The bottom of a quick dump rinser for wafers: it holds the water, then lets all of it out at once.

Datum: the tank's centre.
- Walls 10 mm thick stand on it, inner faces at x = ±102 and y = ±107.
- Four 14 mm posts for the carrier's grid stand at (±91, ±96).
- Below, a dump valve's seat is welded on at the centre: 160 mm outside, 100 mm bore.
- Water enters at (85, -70) through a 10 mm bore; its connector, 22 mm in diameter, is welded on from below.
- Nitrogen enters at (27, 92) through a fitting with an M5 thread, from below. It feeds a bubbler that is welded on top of the floor: two bars 14 mm wide at x = ±27, which cross the dump opening, joined by a third at y = 92.
- Load: 193 mm of water and a 1.2 kg carrier, about 100 N.
- Deionised water with traces of hydrofluoric acid.
- 40 a year.

Walls, posts, bubbler and valve seat are welded to this floor, so it is a flat PP board that can be welded on both faces. It measures 224 × 234 mm, flush with the outer faces of the walls, so the outer seams are easy to reach. At 10 mm it matches the walls, and welds between equal sheets heat evenly.

The dump opening is 100 mm, the full bore of the valve's seat, so no step holds water back. The water inlet is a plain 10 mm hole. Its connector stays about 19 mm clear of the seat, which leaves room for both welds. The nitrogen hole is tapped M5 through the full thickness, so that fitting needs no weld and can be changed.

Three holes and an outline are one routing job, followed by one tap.

The part in FreeCAD (millimetres):

```python
"""Rinser floor."""

import FreeCAD as App
import Part
from FreeCAD import Vector

WALL = 10
TANK_X = 102
RINSE_Y = 107
RINSE_Z = (657, 860)
RINSER_FLOOR = ((-TANK_X - WALL, TANK_X + WALL), (-RINSE_Y - WALL, RINSE_Y + WALL), (RINSE_Z[0] - WALL, RINSE_Z[0]))
RINSER_FILL = (85, -70)
BUBBLER_FEED = (27, 92)
DUMP_D = 100


def size(ends):
    return ends[1] - ends[0]


def board(room, *drilled):
    """A rectangular board with (diameter, places) holes, lying flat, its corner at the origin."""
    u, v, w = room
    thick = size(w)
    holes = [
        Part.makeCylinder(d / 2, thick + 2, Vector(x - u[0], y - v[0], -1))
        for d, points in drilled
        for x, y in points
    ]
    return Part.makeBox(size(u), size(v), thick).cut(holes)


result = board(RINSER_FLOOR, (DUMP_D, [(0, 0)]), (10, [RINSER_FILL]), (5, [BUBBLER_FEED]))
Part.show(result)
```
